When the user of a rope exercise bench pulls to the end of the stroke, a swinging leg under the rail has to meet something solid. This part is that stop, fixed to the rail's flat underside, which is 50.8 mm wide. The rail is a tube of steel S355 with a 3 mm wall.

- Datum: the leg's pivot axis, 233 mm below the underside.
- At the end of the stroke the leg rises to the rear at 20° to the rail. Its flat top, 47.6 mm wide, lies 27.2 mm below the pivot axis, measured square to the leg, and ends 403 mm from the pivot along the leg.
- Rope pulleys fill the space from 398 mm behind the pivot, measured along the rail. The leg's own pulley bracket, on its rear end, stands 16 mm above its top and comes to 382 mm behind the pivot at the end of the stroke.
- With 445 N on each handle, eight strands pull the leg up with 3.6 kN at a lever of 423 mm about the pivot.
- One per bench, 20,000 a year.

The further back the stop stands, the smaller its force and the shorter it gets. I put its centre 360 mm behind the pivot, short of the leg's pulley bracket. The leg's top is then 131 mm below the rail, and the lever along the leg is 373 mm, so the force is 3560 × 423 / 373 = 4.0 kN.

A piece of flat bar, 31.75 × 7.94 mm, is enough. Its upper end is welded to a pad of the same bar, 123 mm above the leg's top. The leg pushes 20° off the bar's axis, so it bends the bar there with 4000 × sin 20° × 123 mm = 168 N·m: 126 MPa, plus 15 MPa of compression. Mild steel S235 keeps just over 1.6.

The pad is there for the rail's wall. With the bar on edge straight on the middle of it, the wall yields at 355 × 3² × (2 × 31.75 / 50.8 + 4 × √(1 − 7.94 / 50.8)) = 15.7 kN of straight push, or at 15.7 × 31.75 / 2 = 250 N·m. At the rail the leg's push bends with 4000 × sin 20° × 131 mm = 179 N·m, so the stop takes up 3.8 / 15.7 + 179 / 250 = 0.96 of that, and the wall keeps only 1.05.

So 60 mm of the flat bar lies flat along the rail, centred on the stop and welded all round. It leaves less of the wall's width to bend, and the wall yields at 355 × 3² × (2 × 60 / 50.8 + 4 × √(1 − 31.75 / 50.8)) / (1 − 31.75 / 50.8) = 41 kN, or at 41 × 60 / 2 = 1230 N·m. The stop takes up 3.8 / 41 + 179 / 1230 = 0.24 of that, and the wall keeps about 4. The pad itself, if its edge welds only hinge it, yields at half of 235 × 7.94² × (2 + 4 × √(1 − 7.94 / 31.75)), which is 40 kN, or at 40 × 31.75 / 2 = 635 N·m. The bar takes up 3.8 / 40 + 168 / 635 = 0.36 of that, and the pad keeps 2.8. Its rear end is 390 mm behind the pivot, 8 mm short of the rope pulleys.

The lower end is sawn at 20°, so the leg lands on the whole face and not on an edge. The bar's wide side runs along the rail, which stiffens it in the plane of the leg's swing. The saw makes both ends and cuts the pad, and the bar is welded to the pad all round. No other work is needed.

The model, in CadQuery:

```python
"""Stop bar on its pad. The leg's top meets the bar's mitred end at the full stroke.

The origin is the middle of the pad's upper face, on the rail's underside, 360 mm behind the leg's pivot.
x runs to the rear along the rail, z up and square to it.
"""

import math
import cadquery as cq

INCH = 25.4
SHEET = 3.04
BAR = 7.94
POST_TUBE = (2.25 * INCH, 2 * INCH, 1.9, 3)
RAIL_TUBE = (2 * INCH, 2 * INCH, 3, 4)
LEG_TUBE = (1.875 * INCH, 1.875 * INCH, 4.2, 5.5)
STAB_D = 2.375 * INCH
STAB_Z = 37
SADDLE_R = STAB_D / 2 + 0.15
SADDLE_BACK = SADDLE_R + SHEET
SLOPE, HINGE_Z = 10, 203
HINGE_X = (SADDLE_BACK + POST_TUBE[1] / 2) / math.cos(math.radians(SLOPE)) - (HINGE_Z - STAB_Z) * math.tan(math.radians(SLOPE))
RAIL_TOP = 115
RAIL_BOTTOM = RAIL_TOP - RAIL_TUBE[1]
LEG_Z, PIVOT_RISE, PIVOT_X = 99, 51, 702
LEG_SWING = 30
STOP_U, STOP_W, STOP_MITRE = 1012, 1.25 * INCH, LEG_SWING - SLOPE
PAD_L = 60  # of the same flat bar, laid flat along the rail


def cos(a):
    return math.cos(math.radians(a))


def tan(a):
    return math.tan(math.radians(a))


RAIL = cq.Location((HINGE_X, 0, HINGE_Z), (0, -SLOPE, 0))
LEG = cq.Location((PIVOT_X, 0, LEG_Z))
PIVOT_U, _, PIVOT_V = (RAIL.inverse * LEG * cq.Location((0, 0, PIVOT_RISE))).toTuple()[0]
STOP_L = RAIL_BOTTOM - PIVOT_V - (STOP_U - PIVOT_U) * tan(STOP_MITRE) + (PIVOT_RISE - LEG_TUBE[1] / 2) / cos(STOP_MITRE)

result = (
    cq.Workplane("XZ")
    .polyline([
        (-STOP_W / 2, -BAR),
        (STOP_W / 2, -BAR),
        (STOP_W / 2, -STOP_L + STOP_W / 2 * tan(STOP_MITRE)),
        (-STOP_W / 2, -STOP_L - STOP_W / 2 * tan(STOP_MITRE)),
    ])
    .close()
    .extrude(BAR / 2, both=True)
    .union(cq.Workplane("XY", origin=(0, 0, -BAR)).box(PAD_L, STOP_W, BAR, centered=(True, True, False)))  # the pad spares the rail's wall
)
```
